Between a motor's rotor and its front ball bearing there is a 5 mm gap along a 5 mm shaft. We need something to hold that distance and pass the bearing preload, up to 19 N, plus a 10 N pull on the shaft.

It turns with the shaft. On the bearing it may touch only the inner ring, which is 8.5 mm across; the stationary part begins at 8.6 mm. The rotor's end face is a magnetic pole, and its flux should not be led into the bearing. The surroundings reach about 80 °C. Volume is 500,000 a year, at the lowest price that does the job.

A plain sleeve is enough, provided it is non-magnetic and keeps its length when warm. Glass-filled PBT-GF30 V0, injection moulded, does both cheaply.

The length is the gap itself, 5 mm. The outside is 7.5 mm at the bearing end, 0.5 mm inside the inner ring's edge when centred. The loose hole lets the sleeve sit 0.1 mm off centre, which still leaves 0.4 mm, so it cannot rub on the stationary part. The 5.2 mm hole slides freely over the shaft.

The outside tapers by half a degree to about 7.4 mm at the rotor end, so the sleeve leaves a mould parted at its wider end. That smaller end has about 22 mm² of face. The full 29 N presses on it with 1.3 MPa, which is little for this plastic.

The part in CadQuery (millimetres):

```python
"""Front spacer."""

import cadquery as cq

REAR_L, STATOR_L, FRONT_L = 9, 22.5, 8.5
BODY_L = REAR_L + STATOR_L + FRONT_L
STACK_L = 9
MAGNET_T = 1.5
ROTOR_L = 2 * STACK_L + MAGNET_T
DRAFT_PLASTIC = 0.5
BEARING_W = 5
SPACER_D, SPACER_HOLE = 7.5, 5.2
ROTOR_Z = REAR_L + (STATOR_L - ROTOR_L) / 2
FRONT_BEARING_Z = BODY_L - BEARING_W
length = FRONT_BEARING_Z - ROTOR_Z - ROTOR_L

sleeve = (
    cq.Workplane("YX")
    .circle(SPACER_D / 2)
    .extrude(length, taper=DRAFT_PLASTIC)
    .faces(">Z")
    .workplane()
    .hole(SPACER_HOLE)
)

result = sleeve
```
